A climbing arm of 3 mm aluminium sheet takes its torque from a shaft through this part, 5.5 N m at worst if one arm does all the work. Taking the outer face of a wheel bearing's inner ring (10.6 mm across) as zero, the shaft's 6.95 mm hexagon, 7.7 mm over its corners, reaches out to 7 mm, the wheel's turning hub surrounds the axis with a 16 mm bore up to 2.8 mm, and the arm, with a 13 mm hexagonal opening, lies from 5 to 8 mm under a 23 mm cap whose screw clamps the whole stack. It works in mud and rain; 100 a year are wanted.

The small hexagon is the hard-worked face: 5500 / (6 x 1.1) = 833 N per flat on 1.66 x 7 mm, a mean of 72 MPa with more toward the corners. I use 420 stainless, which has ample strength and stands the wet. It is turned, the outer hexagon is milled and the bore broached.

From the bearing outward, each step has one neighbour. A nose 10.4 mm across and 0.5 long presses on the inner ring only. A 14.4 mm neck leaves 0.8 mm all round inside the turning hub. A 20 mm flange begins at 3.3 mm, half a millimetre clear of that hub's end, and gives the arm a flat seat at 5 mm.

The outer hexagon is 12.9 mm, an easy fit in the arm. It ends at 7.8 mm, 0.2 below the arm's face, so that the cap clamps the arm and not the hub's end.

CAD program (OpenSCAD, mm):

```openscad
// Flipper hub.

$fn = 96;
eps = 0.01;

LEAD = 0.4;  // lead-in chamfer on the outer hexagon's end
TRACK_Y = 81;
WHEEL_W = 36;
WHEEL_Y = TRACK_Y - WHEEL_W / 2;
DISH_OUT = 15;
WEB = 12;
DISH_IN = WHEEL_W - DISH_OUT - WEB;
WEB_Y = WHEEL_Y + DISH_IN + WEB;  // outer face of the bearing's inner ring, from the vehicle's middle plane; z = 0 of this part
FLIPPER_T = 3;
FLIPPER_Y = 89;
// the arm's broached opening, and the play in it of this part's milled hexagon
FLIPPER_HEX = 13;
FLIPPER_HEX_PLAY = 0.1;
HEX = 7;
HUB_FLANGE = 1.5;
HUB_L = HUB_FLANGE + WEB;
CIRCLIP_GROOVE = 1.3;
CIRCLIP_EDGE = 1.5;
IDLER_HUB_L = HUB_L + CIRCLIP_GROOVE + CIRCLIP_EDGE;
IDLER_SPACER_D = 10.4;
RING_NOSE = 0.5;
FLIPPER_HUB_D = 20;
FLIPPER_HUB_NECK = IDLER_HUB_L - HUB_L + RING_NOSE;
FLIPPER_SEAT = FLIPPER_Y - WEB_Y;
FLIPPER_HUB_L = FLIPPER_SEAT + FLIPPER_T - 0.2;
FLIPPER_SPIGOT_D = 14.4;
CHAMFER = 0.3;

module hexagon(across_flats) {
    circle(r = across_flats / 2 / cos(30), $fn = 6);
}

// What the mill takes off round a hexagon.
module hexagon_flats(across_flats) {
    difference() {
        circle(r = across_flats);
        hexagon(across_flats);
    }
}

module flipper_hub_section() {
    polygon([
        [0, 0],
        [IDLER_SPACER_D / 2, 0],
        [IDLER_SPACER_D / 2, RING_NOSE],
        [FLIPPER_SPIGOT_D / 2 - CHAMFER, RING_NOSE],
        [FLIPPER_SPIGOT_D / 2, RING_NOSE + CHAMFER],
        [FLIPPER_SPIGOT_D / 2, FLIPPER_HUB_NECK],
        [FLIPPER_HUB_D / 2 - CHAMFER, FLIPPER_HUB_NECK],
        [FLIPPER_HUB_D / 2, FLIPPER_HUB_NECK + CHAMFER],
        [FLIPPER_HUB_D / 2, FLIPPER_SEAT - CHAMFER],
        [FLIPPER_HUB_D / 2 - CHAMFER, FLIPPER_SEAT],
        [FLIPPER_SPIGOT_D / 2, FLIPPER_SEAT],
        [FLIPPER_SPIGOT_D / 2, FLIPPER_HUB_L - LEAD],
        [FLIPPER_SPIGOT_D / 2 - LEAD, FLIPPER_HUB_L],
        [0, FLIPPER_HUB_L]
    ]);
}

difference() {
    rotate_extrude() flipper_hub_section();
    translate([0, 0, -eps])
        linear_extrude(FLIPPER_HUB_L + 2 * eps) hexagon(HEX);
    translate([0, 0, FLIPPER_SEAT])
        linear_extrude(FLIPPER_T) hexagon_flats(FLIPPER_HEX - FLIPPER_HEX_PLAY);
}
```
